A band is needed round the metal shell of an HDMI socket, to ground it to the chassis and stiffen its mouth.

Datum: middle of the mouth, y inward, z toward the board (face at z 7.4). The shell measures 14.9 x 5.45 outside, centred. From z 1.05 toward the board its sides step in, to a floor that is flat only within x ±4.85. A gasket waits in the plane y 3.6, on all four sides of a 16 x 6.5 opening. Stay within x ±12.5 and on the board's side of z -8.6.

The shell's fingers need room outward: in the floor at x ±2.5, up to 2.1 wide, back to y 5.7; in the sides at z -1.35, 0.75 wide, back to y 6.2. Two more lie in the roof at x ±4.0, up to 2.5 wide, from y 3.3 to 9.0; only their tips, ahead of y 3.9, swing out, by up to 0.3. Keep welds off all six. A punch must reach a 1.0 wide tab in the roof at x 0, from y 7.65 back. Side covers start at y 8.4. From z 0.7 toward the board, end ahead of y 6.7.

Two plastic props at x 6.05 to 6.9 will follow your underside; together they take about 106 N. We build 2,000,000 a year.

Five flanges in one plane, folded from a wrapped band, suit half-hard 304 stainless strip (yield 760 MPa), 0.3 thick, from a progressive die. Annealed strip would give way over the props. The shell's floor backs the band only to x 4.85, so each prop's 53 N bears on a span of 2.77 out to the band's side, 1.62 from one end and 1.15 from the other: at most 53 x 1.62 x 1.15 / 2.77 = 36 N·mm. The band is 2.2 long there and bears 760 x 2.2 x 0.3² / 4 = 38 N·mm half-hard, but only some 10 annealed (yield 205 MPa). The band slides over the shell with 0.02 to spare, is laser welded to it and then nickel plated.

At the gasket, a roof flange 12.7 wide reaches z -6.75, two ears reach x ±11.15, and two floor plates reach z 6.55, which leaves 0.85 above the board. The plates end at x 5.73, clear of the props.

The band runs back to y 8.25 on the roof, 0.15 short of the covers, but only to 6.4 at the floor. Each side bulges outward past its finger, because a flat side would leave only the 0.02. Windows 2.45 wide free the floor fingers, and a notch 1.6 wide lets the punch through.

The flanges fold at a 0.3 inside radius, with reliefs 0.4 wide beside them so that the folds don't tear. Each ear has one on either side of its neck. The one toward the roof runs from z -0.5 to -0.1 and back to y 4.5 like the rest: without it the ear's fold would start level with the band's front edge, at y 4.2, and tear there.

The part in CadQuery (millimetres):

```python
"""Shield."""

import cadquery as cq

mouth_w = 14.0
mouth_h = 4.55
board_z = 7.4  # the face of the circuit board
corner_r, notch_r = 0.5, 0.25
seat = 0.02
room = 0.15
shell_t, shell_r = 0.45, 0.5
shell_l = 10.4
slot = 0.55
wing_y = 8.4
floor_finger_x = 2.5
shield_t, shield_r = 0.3, 0.3
flange_y, band_y = 3.6, 6.4
relief_w, relief_l, relief_r = 0.4, 0.3, 0.15
roof_x, bulge_x, bulge_z, bulge_r = 7.55, 8.35, (-1.2, -0.3), 0.7
step_z = 0.7
flange_w, flange_z = 12.7, -6.75
ears_w, ear_w, ear_z = 22.3, 2.05, (-2.0, -0.1, 1.65)
plates_w, plate_gap, plate_z = 11.45, 0.45, 6.55
window_w, window_z, window_r = 2.45, 4.0, 0.4
window_y = 5.7
access_w, access_y = 1.6, 7.5  # the notch that the punch reaches the roof's tab through
side_x, floor_z = (mouth_w + shell_t) / 2, (mouth_h + shell_t) / 2
block_y = shell_l + shell_r
shield_x, shield_z = side_x + (shell_t + shield_t) / 2 + seat, floor_z + (shell_t + shield_t) / 2 + seat
shield_y = wing_y - room
shield_path = [(0, -shield_z), (roof_x, -shield_z), (bulge_x, bulge_z[0]), (shield_x, bulge_z[1]), (shield_x, shield_z), (plate_gap / 2, shield_z)]
shield_radii = [shield_r, bulge_r, shield_r, shield_r]
face_y, fold_y = flange_y + shield_t / 2, flange_y + shield_t + shield_r  # the flanges' middle, and the band's front edge
ear_x = shield_x + shield_t / 2 + shield_r
ear = [(ear_x, ear_z[1]), (ears_w / 2 - ear_w, ear_z[1], notch_r), (ears_w / 2 - ear_w, ear_z[0], corner_r),
       (ears_w / 2, ear_z[0], corner_r), (ears_w / 2, ear_z[2], corner_r), (ear_x, ear_z[2])]


def box(u0, u1, v0, v1, r=0):
    return [(u0, v0, r), (u1, v0, r), (u1, v1, r), (u0, v1, r)]


access = box(-access_w / 2, access_w / 2, access_y, shield_y + slot, notch_r)


def outline(corners):
    points = [c[:2] for c in corners]
    sketch = cq.Sketch().polygon([*points, points[0]])
    for x, y, *r in corners:
        if any(r):
            sketch = sketch.vertices(cq.NearestToPointSelector((x, y, 0))).fillet(r[0]).reset()
    return sketch


def strip(path, t, radii):
    """The section of a strip of thickness t, bent along a centre line at these inside radii."""
    points = [cq.Vector(*p) for p in path]
    runs = [(b - a).normalized() for a, b in zip(points, points[1:])]
    right, left = [], []
    for p, d0, d1, r in zip(points, [runs[0], *runs], [*runs, runs[-1]], [0, *radii, 0]):
        along = (d0 + d1) * (t / 2 / (1 + d0.dot(d1)))
        turn = d0.cross(d1).z
        right.append((p.x + along.y, p.y - along.x, r + t * (turn > 0)))
        left.append((p.x - along.y, p.y + along.x, r + t * (turn < 0)))
    return outline(right + left[::-1])


def at_y(y):
    """A workplane in (x, z); a positive amount extrudes toward the mouth."""
    return cq.Workplane("XZ", origin=(0, y, 0))


# the band; its bulge passes the side finger
shield = at_y(fold_y).placeSketch(strip(shield_path, shield_t, shield_radii)).extrude(fold_y - shield_y)

# cut back to band_y from step_z toward the board
shield = shield.cut(
    cq.Workplane("YZ").placeSketch(outline(box(band_y, block_y, step_z, board_z, corner_r))).extrude(ears_w)
)

for z, to, x0, x1 in ((-shield_z, flange_z, 0, flange_w / 2), (shield_z, plate_z, plate_gap / 2, plates_w / 2)):  # roof flange and plate
    shield = shield.union(
        cq.Workplane("YZ", origin=(x0, 0, 0))
        .placeSketch(strip([(band_y, z), (face_y, z), (face_y, to)], shield_t, [shield_r]))
        .extrude(x1 - x0)
    )
shield = shield.edges("|Y").edges("<Z").edges(">X").fillet(corner_r)
shield = shield.edges("|Y").edges(">Z").fillet(corner_r)

# the ear's neck and blade
shield = shield.union(
    cq.Workplane("XY", origin=(0, 0, ear_z[1]))
    .placeSketch(strip([(shield_x, band_y), (shield_x, face_y), (ear_x + shield_t, face_y)], shield_t, [shield_r]))
    .extrude(ear_z[2] - ear_z[1])
)
shield = shield.union(at_y(face_y).placeSketch(outline(ear)).extrude(shield_t / 2, both=True))

# room for the floor finger to give
window = box(floor_finger_x - window_w / 2, floor_finger_x + window_w / 2, 0, window_z, window_r)
shield = shield.cut(at_y(window_y).placeSketch(outline(window)).extrude(window_y))
shield = shield.edges("|Z").filter(lambda e: abs(e.Center().y - window_y) < seat).fillet(window_r)

# the notch over the roof's tab
shield = shield.cut(
    cq.Workplane("XY", origin=(0, 0, -shield_z)).placeSketch(outline(access)).extrude(shield_t, both=True)
)

# bend reliefs beside flange and plate, and on both sides of the ear
for plane, origin, edge in (
    ("XY", (0, 0, -shield_z), flange_w / 2),
    ("XY", (0, 0, shield_z), plates_w / 2),
    ("ZY", (shield_x, 0, 0), ear_z[2]),
    ("ZY", (shield_x, 0, 0), ear_z[1] - relief_w),
):
    shield = shield.cut(
        cq.Workplane(plane, origin=origin)
        .placeSketch(outline(box(edge, edge + relief_w, flange_y, fold_y + relief_l, relief_r)))
        .extrude(2 * shield_t, both=True)  # also through the side where it starts to bulge
    )

result = shield.union(shield.mirror("YZ"))
```
